Two swivel casters carry each end of a 165 kg vehicle. This part holds them between the welded frame's side plates, whose inner faces are 387.3 mm apart.

Datum: the midpoint between the casters' pivots, on the casters' top faces; forward is toward the vehicle's end. The pivots are 141 mm to each side. Each caster has a 4 mm top plate with four M8 screws, 60 mm apart across and 40 lengthwise. Its wheel stands on the floor 18 mm from the pivot and swings all round it.

A removable nose slides in along both side plates, back to 10 mm behind the datum. At this height its nuts and screws stand 6 mm inward from the sides. Sensor leads rise 34 mm ahead of the datum, within 50 mm of the middle. A signal module sits on top, with two M4 screws 216 mm apart, 35 mm behind the datum.

On an uneven floor one caster may carry 810 N. We build 200 a year.

A flat plate across the frame does the whole job: 7.94 mm S235, laser-cut, tapped and welded to both sides.

The thickness comes from the threads. The caster screws enter from below, and 7.94 mm gives an M8 one diameter of thread, so no nuts are needed on top. Bending is mild: with the wheel swung inward, 810 N at 71 mm from one side gives 47 N m, or 42 MPa in the 105 mm wide plate. At the welds the plate is only 52 mm wide. If the sides clamp it rigidly, it bends there with 38 N m, or 70 MPa. S235 yields at 235 MPa, which leaves room for the twist from a load that stands ahead of the welds.

The rest is outline. From 13 mm behind the datum forward, the plate steps 12 mm in from each side, so the nose's flanges, nuts and screw ends slide past. Behind that it keeps 52 mm of edge on each side for the weld.

The front edge is 40 mm ahead, beyond the casters' screws. Over the middle 120 mm it steps back to 20 mm, which lets the leads rise. Two M4 threads take the module.

CAD program (FreeCAD, mm):

```python
"""Caster plate."""

import FreeCAD as App
import Part
from FreeCAD import Vector

T6 = 6.35
T8 = 7.94
HALF_W = 200
SIDE_T = T6
INNER = HALF_W - SIDE_T
NOSE_Y = 612
CASTER_AT = (141, 540)
CASTER_BOLTS = (60, 40)
WALL_FLANGE = 82
IO_Y = 505
IO_SCREWS = 216
SIDES = (-1, 1)


def grid(w, h, x=0, y=0):
    return [(x + i * w / 2, y + j * h / 2) for i in SIDES for j in SIDES]


def drill(shape, d, points):
    """Through holes, square to the plate."""
    return shape.cut([Part.makeCylinder(d / 2, T8 + 2, Vector(x, y, -1)) for x, y in points])


def outline(points, thickness):
    """A plate through (u, v) or (u, v, corner radius)."""
    corners = [Vector(p[0], p[1], 0) for p in points]
    face = Part.Face(Part.makePolygon(corners + corners[:1]))
    plate = face.extrude(Vector(0, 0, thickness))
    for r in sorted({p[2] for p in points if len(p) == 3}):
        mids = [Vector(p[0], p[1], thickness / 2) for p in points if p[2:] == (r,)]
        edges = [e for e in plate.Edges
                 if any(e.CenterOfMass.distanceToPoint(m) < 0.01 for m in mids)]
        plate = plate.makeFillet(r, edges)
    return plate


def mirrored(half):
    return [*half, *((-p[0], *p[1:]) for p in half[::-1] if p[0])]


flange = NOSE_Y - WALL_FLANGE - CASTER_AT[1] - 3
plate = outline(mirrored([(INNER, -65), (INNER, flange), (INNER - 12, flange, 4), (INNER - 12, 40, 6), (60, 40, 6), (60, 20, 6)]), T8)
plate = drill(plate, 8, [hole for s in SIDES for hole in grid(*CASTER_BOLTS, s * CASTER_AT[0])])
plate = drill(plate, 4, mirrored([(IO_SCREWS / 2, IO_Y - CASTER_AT[1])]))

result = plate
Part.show(result)
```
